In a milk-sample mixer, a C-shaped steel cradle holds three round carriers and turns them upside down. Two guides are missing, and one piece should serve as both.

Sizes are from the lane's centreline and the cradle's floor:

- Carriers are 40 mm across up to 34.5 mm height, then 35 mm across up to 40 mm.
- Guide A, at the open side, keeps the carriers' feet from sliding out. The floor ends 22.5 mm from the centreline, and fixed parts begin at 24 mm. Belt flights sweep over the floor from 12 mm height upward.
- Guide B, on the cradle's wall, stops empty carriers from dropping out when inverted. The wall's inner face is 24 mm from the centreline. At the open side, a keeper welded to the cradle already has a ledge for the other side of the carriers' step: its underside is 36 mm up, and it reaches in to 18 mm. An inverted carrier hangs on both.
- The cradle is 132 mm long, in a gap of 135 mm.
- An empty carrier weighs about 31 g.
- Milk splashes and daily wiping.
- Forty pieces a year.

Both jobs need only a straight edge, so one plain strip does them: 132 × 6 × 1.5 mm, laser cut from 304 and welded to the cradle.

As guide A it stands on edge at the floor's rim. Its inner face is 21 mm from the centreline, 1 mm outside the carriers' feet, and its outer face is flush with the floor's edge. At 6 mm high it passes 6 mm below the belt's flights.

As guide B it lies level, its underside 36 mm up like the keeper's ledge, with one long edge against the wall, and reaches in to 18 mm. That covers 2 mm of the carrier's step and leaves 0.5 mm to its neck. The 6 mm width therefore suits both places.

Three empty carriers weigh under 1 N, so 1.5 mm sheet is ample. Running the strip along the cradle's full length supports all three carriers without gaps. It is passivated after welding.

The part in CadQuery (millimetres):

```python
"""Cradle strip."""

import cadquery as cq

COLUMN = 45
CRADLE_L = 3 * COLUMN - 3
CRADLE_STRIP = (6, 1.5)


def make_cradle_strip():
    """One is the ledge over the carriers' step on the wall's side, and one stands behind their feet.
    Drawn flat about its own middle, with its length along y and its underside at z = 0."""
    return cq.Workplane("XY").box(
        CRADLE_STRIP[0], CRADLE_L, CRADLE_STRIP[1], centered=(True, True, False)
    )


result = make_cradle_strip()
```
